A soft air-driven finger needs a solid root by which it can be clamped, so that no clamping load reaches its chambers or inlet. Heights are from the finger's gripping face. The root wall is soft self-healing rubber, 16.5 mm wide and flat from 1.5 to 12.3 mm. The holder's bed lies at 1.5 mm and is 17 mm wide; the clamp plate closes down to 13.8 mm. A backing face stands 6 mm behind the root wall. The inlet tube, 6.5 mm outside, passes through at 7.2 mm, and a metal stem inside widens it to 7 mm, which should make an airtight joint here. The root carries up to 0.03 N m at 25 kPa. Twenty are needed each year, and they must survive the oven in which fingers are mended.

The block has to fuse to the root wall, yet be firm enough to clamp, so I use stiff self-healing rubber of 8.21 MPa. Sheet of 1.5 mm is at hand; four plies fused in the oven make the 6 mm length, and the outline is cut from that slab.

It is 12.7 mm high. From the bed at 1.5 mm it reaches 14.2 mm, so the plate at 13.8 mm squeezes it by 0.4 mm. The width of 16.5 mm matches the root wall and leaves 0.25 mm a side in the bed. Corners are rounded to 0.5 mm.

The flat seam is 16.5 x 10.8 mm. At 0.03 N m it sees about 30 / 321 = 0.09 MPa, a little more with the bore taken out.

The bore is 6.5 mm, the tube's free size. The tube slips in easily, and the stem then makes it half a millimetre tight.

The model, in build123d:

```python
"""Sleeve. At its free size: the plate squeezes it, and the inlet tube widens its bore. X runs outward from its foot."""

from build123d import *

STRIP_W = 16.5
STRIP_T = 1.5
INLET_D = 6.5
INLET_Y = 7.2
SLEEVE_L, SLEEVE_H, SLEEVE_R = 4 * STRIP_T, 12.7, 0.5

with BuildPart() as sleeve:
    with BuildSketch():
        RectangleRounded(SLEEVE_H, STRIP_W, SLEEVE_R, align=(Align.MIN, Align.CENTER))
        with Locations((INLET_Y - STRIP_T, 0)):
            Circle(INLET_D / 2, mode=Mode.SUBTRACT)
    extrude(amount=SLEEVE_L)

result = sleeve.part
```
